Behind a robot's scraper, a floating plate hangs on two sets of parallel links, and each set swings between a pair of hangers. The upper link's pivot is the datum; the lower pivot is 42 mm straight below, and both take 10 mm pins. The hangers stand on the rear face of a steel tube, 30 mm ahead of the pivots, which reaches from 4 mm above the datum to 76 mm below it. The links are 88 mm between pivots and 24 mm wide, and must be stopped at 13° below and 27° above the horizontal. With concrete stuck to it, the plate loads each pair with about 150 N, 160 mm behind the pivots, and three times that when the robot bumps. Slurry covers everything. We need 480 single hangers a year.

Bumps set the load. On the lower stop the links' rear pivots lie 88 mm × cos 13° = 86 mm behind the hanger's, so the load hangs 160 − 86 = 74 mm behind them, and 450 N × 74 mm / 42 mm is about 790 N along each link. Resting on the stop adds 450 N × 60 / 28 = 960 N across the lower link at its pivot, where a hanger takes half of the two together, about 620 N. The stop pin takes 450 N × 88 / 28 = 1,410 N, or 710 N per hanger. In 4 mm S235 a 10 mm pin then bears 18 MPa at most. A flat laser-cut plate is enough.

The stops are two more 10 mm pins between the hangers, so no separate brackets are needed. Each touches a link's edge 28 mm from its pivot, with its centre 12 + 5 = 17 mm off the link's middle line. For 13° down that puts the lower hole 23.5 mm behind the datum and 65 mm below it. For 27° up, the upper hole is 17 mm behind and 28 mm above.

The outline follows from these four holes, with about 6 mm of metal outside the stop pins. The foot is 74 mm long on the tube's 80 mm face, which leaves room for the weld. The laser cuts all four holes at 9.5 mm, and they are reamed to the drawn 10 mm in line after welding, since each pin passes through both hangers.

CAD program (CadQuery, mm):

```python
"""Link hanger. About the upper link's root."""

from math import cos, radians, sin
import cadquery as cq

BLADE_U = 285
SPINE = (30, 80, 2.5)
SPINE_U = BLADE_U + SPINE[0]
LINK_GAP = 42
LINK_W = 24
LINK_PIN = 10
LINK_ROOT, LINK_DROOP, FLOAT = (345, -90), 13, 40
LINK_CHEEK_T = 4


def link_stop(angle, side):
    """The centre of a stop pin that touches the edge of a link standing at that angle, from the link's root."""
    x, y, a = 28, side * (LINK_W + LINK_PIN) / 2, radians(angle)
    return x * cos(a) - y * sin(a), x * sin(a) + y * cos(a)


LINK_STOPS = [(link_stop(-LINK_DROOP, -1)[0], link_stop(-LINK_DROOP, -1)[1] - LINK_GAP), link_stop(FLOAT - LINK_DROOP, 1)]

foot = SPINE_U - LINK_ROOT[0]
piece = (
    cq.Workplane("XY")
    .polyline([(foot, -72), (foot, 2), (8, 39), (30, 39), (36, -76), (0, -76)])
    .close()
    .extrude(LINK_CHEEK_T)
)
piece = piece.edges("|Z").edges(">Y").edges("<X").fillet(8)
piece = piece.edges("|Z").edges(">Y").edges(">X").fillet(10)
piece = piece.edges("|Z").edges("<Y").fillet(10)
piece = (
    piece.faces(">Z")
    .workplane(origin=(0, 0, 0))
    .pushPoints([(0, 0), (0, -LINK_GAP), *LINK_STOPS])
    .hole(LINK_PIN)
)

result = piece
```
